In a clamped vacuum joint, an O-ring seals between two flanges. This part surrounds the O-ring, backs it when the inside pressure rises, and supports the flange rims under the clamps. We need 2,000 a year.

Requirements, from the joint's axis and middle plane:
- The flange faces close to 1.95 mm each side of the middle plane; their rims are 95 mm across.
- The free O-ring is 87.1 mm outside, with a 5.30 mm cord. The part goes on over it by hand and must then stay on.
- Clamping makes the rubber push outward by 0.8 mm all round. The part must follow it out and back, inside the rims.
- A bought tension spring draws it shut: 1.6 mm outside, 0.25 mm wire, 30 mm free inside its side hooks, about 35.5 mm fitted. The hooks reach 0.9 mm deep. The spring must stay inside the outline, must not come out, and must not touch the rubber.
- Overpressure 0.03 MPa; bakes at 150 °C; dry air outside.

Because the part has to grow by 1.6 mm in diameter and return, it is a split ring. The split is 3 mm wide and opens by π × 1.6 = 5 mm. A 93 mm rim then reaches 94.6 mm, inside the flanges.

It is 3.9 mm thick, to meet both flange faces. Two lips at 86.1 mm overlap the O-ring by 0.5 mm and keep the ring on. The hollow between them has its root at 87.4 mm, 0.15 mm clear of the free cord. Lip edges and split ends are rounded where they slide on rubber.

The spring lies in a rim groove 1.8 mm wide and 1.7 mm deep. Holes 23° each side of the split set its fitted length. The wall there is 1.1 mm, so the 0.9 mm hooks stop short of the rubber. Four dents close the groove to 1.1 mm over the spring.

Aluminium 6061-T6 is ductile enough for shallow dents and springs back from the opening. The ring is turned from tube, then split and drilled.

The model, in build123d:

```python
"""Outer ring. The split lies on +x. Each stake dents a face and bulges into the groove."""

from build123d import *

WEB_T = 3.9  # the metal stop, at which the flanges squeeze the stretched O-ring by 26%
EDGE_R = 0.25  # on the edges of the lips, which the O-ring passes
RIM_D = 93.0  # the squeezed O-ring spreads it to 94.6, inside the flange's 95
LIP_D = 86.1
HOLLOW_D = 87.4  # the lips bear on the free cord, and the root leaves it room to bulge
HOLLOW_R = 2.2
RIM_CHAMFER = 0.2
GROOVE_W = 1.8
GROOVE_D = 89.6  # root of the round-bottomed rim groove
SPLIT_W = 3.0
END_R = 1.0  # inner corners of the two ends, which slide along the O-ring
END_X = LIP_D / 2 - 0.1  # their radii run out just inside the bore
HOLE_D = 1.0
HOLE_ANGLE = 23  # to each side of the split
HOLE_RAKE = 10  # toward the split, so that the pull draws the hooks in
STAKE_ANGLE = 17  # to each side of the split
STAKE_R = 10.0  # a broad punch nose, which strains the lip by about 6%
STAKE_DEPTH = 0.35  # at the rim, where the groove closes to 1.1
STAKE_SLOPE = 12


def hook_hole(side):
    """The mouth of the hole on side 1 or -1 of the split; x points out of the hole."""
    return Rot(0, 0, side * HOLE_ANGLE) * Pos(GROOVE_D / 2, 0) * Rot(0, 0, side * HOLE_RAKE)


def stake_punches(width):
    """Four round punch noses, sunk into the two sides of a band of this width at the rim."""
    nose = Pos(0, 0, width / 2 - STAKE_DEPTH) * Rot(0, 90 + STAKE_SLOPE, 0)
    with BuildPart(mode=Mode.PRIVATE) as punches:
        with PolarLocations(RIM_D / 2, 2, -STAKE_ANGLE, 2 * STAKE_ANGLE, endpoint=True), Locations(nose):
            Cylinder(STAKE_R, RIM_D - GROOVE_D, align=(Align.MAX, Align.CENTER, Align.CENTER))
        mirror(about=Plane.XY)
    return punches.part


staked = True

with BuildPart() as groove:
    with BuildSketch(Plane.XZ), Locations((GROOVE_D / 2, 0)):
        SlotOverall(RIM_D - GROOVE_D, GROOVE_W, align=(Align.MIN, Align.CENTER))
    revolve(axis=Axis.Z)
    if staked:
        add(stake_punches(GROOVE_W), mode=Mode.SUBTRACT)
with BuildPart() as ring:
    with BuildSketch(Plane.XZ) as section:
        with Locations((LIP_D / 2, 0)):
            Rectangle((RIM_D - LIP_D) / 2, WEB_T, align=(Align.MIN, Align.CENTER))
        chamfer(section.vertices().group_by(Axis.X)[-1], RIM_CHAMFER)
        with Locations((HOLLOW_D / 2 - HOLLOW_R, 0)):
            Circle(HOLLOW_R, mode=Mode.SUBTRACT)
        fillet(section.vertices().group_by(Axis.X)[0], EDGE_R)
    revolve(axis=Axis.Z)
    add(groove.part, mode=Mode.SUBTRACT)
    with BuildSketch() as split:
        Rectangle(RIM_D, SPLIT_W, align=(Align.MIN, Align.CENTER))
        Rectangle(END_X, SPLIT_W + 2.5 * END_R, align=(Align.MIN, Align.CENTER))
        fillet(split.vertices().group_by(Axis.X)[1].sort_by(Axis.Y)[1:3], END_R)
    extrude(amount=WEB_T, both=True, mode=Mode.SUBTRACT)
    with Locations(hook_hole(1), hook_hole(-1)):
        Cylinder(HOLE_D / 2, GROOVE_D - LIP_D, rotation=(0, 90, 180), mode=Mode.SUBTRACT)
    if staked:
        add(stake_punches(WEB_T), mode=Mode.SUBTRACT)

result = ring.part
```
